- Rear wall of a cabinet that holds a vacuum pump, a tank and switchgear on a lifter.
- Datum: seen from outside, x to the right from the middle, z up from the cabinet's floor. Depths count from the outer face.
- Floor: M6 screws come up at x = −200, −40 and 200, depth 14.
- Hood over it: 471 inside, roof at z = 345; M6 screws through both sides at z = 312, depth 14.
- Tank and pump feet begin at depth 26.
- Filter fan, 0.5 kg: cut-out 124 square about (−90, 262), M4 screws 132.5 apart each way.
- Pump exhaust: pipe 21, with a hexagon 22 across flats, through (−177, 160). It shakes with the pump and must not touch.
- Mains cable gland, M16, at (215, 212).
- Protective earth: M6 weld stud, 16 long, on the inside at (−165, 102).
- Indoors, 5 to 40 °C, scale dust.
- 100 a year.

A flat sheet with a 124 mm window and a running fan in it would drum, so the panel is a shallow tray: 2 mm DC01, cut by laser, with four lips bent inward. The lips stiffen all edges and also carry the fixings.

They are 24 mm deep, which stays 2 mm clear of the feet of tank and pump. The screw holes at depth 14 lie in the middle of the flat that remains beside the bend.

Two millimetres of sheet would hold only two turns of an M6 thread. The three holes in the lower lip and the one in each side lip are therefore 8.75 mm, for pressed-in nuts.

The tray is 470 wide and 344.5 high. That leaves 0.5 mm a side and 0.5 mm above, so the hood slides over it.

The exhaust's hole is 27 mm: 3 mm of air all round the pipe, and the hexagon, 25.4 over its corners, still passes.

The mains lead comes in through this wall, so the wall must be earthed. The stud for that is welded to the inner face, masked from the paint, and needs no hole.

The part in CadQuery (millimetres):

```python
"""Back panel. Holes for the mains gland and the pump's exhaust, and the filter fan's cut-out."""

import cadquery as cq

M16_FINE = (16, 1.5)
CLEARANCE = {3: 3.4, 4: 4.5, 5: 5.5, 6: 6.6, 8: 9, 10: 11, 18: 19, 20: 21}
PLAY = 0.5  # a side and above, between panel and hood
BEAM_H = 120
BEAM_Z = 315
BEAM_TOP = BEAM_Z + BEAM_H / 2
BAR_T = 10
CAB_W, CAB_D, CAB_H, CAB_T, CAB_R = 475, 420, 350, 2, 2
CAB_Z = BEAM_TOP + BAR_T
BASE_T = 3
PANEL_LIP = 24
FLOOR_Z = CAB_Z + BASE_T
PANEL_SCREW_XS, PANEL_SCREW_Y = (-200, -40, 200), 196
PANEL_TOP_Z = 700  # height in the machine of the hood's screws through the side lips
GLAND_AT = (-215, 600)
CLINCH_HOLE = 8.75
FAN_AT, FAN_CUTOUT, FAN_R, FAN_SCREWS = (90, 650), 124, 6, 132.5  # a filter fan on the back, over the pump; it blows in, so that the hood's holes are outlets
PUMP_X = 97
MOUNT_H = 20
PUMP_PORT_X = 80
PUMP_PORT_Z = 124
EXHAUST_RISE = 16
EXHAUST_HOLE = 27  # the pipe shakes with the pump, clear of the back panel


def channel(w, h, t, r, plane):
    """Sheet bent to a U: outside sizes, the back on the plane's x axis, inside radius r."""
    bend = r + t
    return (
        plane.moveTo(bend - w / 2, 0)
        .lineTo(w / 2 - bend, 0)
        .tangentArcPoint((w / 2, bend), relative=False)
        .lineTo(w / 2, h)
        .lineTo(w / 2 - t, h)
        .lineTo(w / 2 - t, bend)
        .tangentArcPoint((w / 2 - bend, t), relative=False)
        .lineTo(bend - w / 2, t)
        .tangentArcPoint((t - w / 2, bend), relative=False)
        .lineTo(t - w / 2, h)
        .lineTo(-w / 2, h)
        .lineTo(-w / 2, bend)
        .tangentArcPoint((bend - w / 2, 0), relative=False)
        .close()
    )


def corners(dx, dy, about=(0, 0)):
    return [(about[0] + i * dx / 2, about[1] + j * dy / 2) for i in (-1, 1) for j in (-1, 1)]


EXHAUST_AT = (PUMP_X + PUMP_PORT_X, FLOOR_Z + MOUNT_H + PUMP_PORT_Z + EXHAUST_RISE)  # x, z
PANEL_FACE = cq.Workplane("XZ", origin=(0, 0, -FLOOR_Z))  # takes heights in the machine; x runs to the right seen from outside, against the machine's x


def cabinet_panel(play, side_hole):
    """A tray that stands on the floor at z = 0, its face on y = 0 and its four lips toward +y."""
    width, height, corner = CAB_W - 2 * CAB_T - 2 * play, CAB_H - BASE_T - CAB_T - PLAY, CAB_T + CAB_R + 0.5
    middle = (0, 0, height / 2)
    upright = channel(width, PANEL_LIP, CAB_T, CAB_R, cq.Workplane("XY", origin=middle)).extrude(height / 2 - corner, both=True)
    across = channel(height, PANEL_LIP, CAB_T, CAB_R, cq.Workplane("ZY", origin=middle)).extrude(width / 2 - corner, both=True)
    clinch_holes = (
        cq.Workplane("XY")
        .pushPoints([(x, CAB_D / 2 - PANEL_SCREW_Y) for x in PANEL_SCREW_XS])
        .circle(CLINCH_HOLE / 2)
        .extrude(CAB_T)
    )  # M6 clinch nuts
    side_holes = (
        cq.Workplane("YZ")
        .center(CAB_D / 2 - PANEL_SCREW_Y, PANEL_TOP_Z - FLOOR_Z)
        .circle(side_hole / 2)
        .extrude(CAB_W, both=True)
    )
    return upright.union(across).cut(clinch_holes).cut(side_holes)


gland, exhaust, fan = ((-x, z) for x, z in (GLAND_AT, EXHAUST_AT, FAN_AT))
panel = cabinet_panel(PLAY, CLINCH_HOLE)
for d, places in ((M16_FINE[0] + 0.2, [gland]), (EXHAUST_HOLE, [exhaust]), (CLEARANCE[4], corners(FAN_SCREWS, FAN_SCREWS, fan))):
    panel = panel.cut(PANEL_FACE.pushPoints(places).circle(d / 2).extrude(-CAB_T))
panel = panel.cut(
    PANEL_FACE.pushPoints([fan])
    .rect(FAN_CUTOUT, FAN_CUTOUT)
    .extrude(-CAB_T)
    .edges("|Y")
    .fillet(FAN_R)
)

result = panel
```
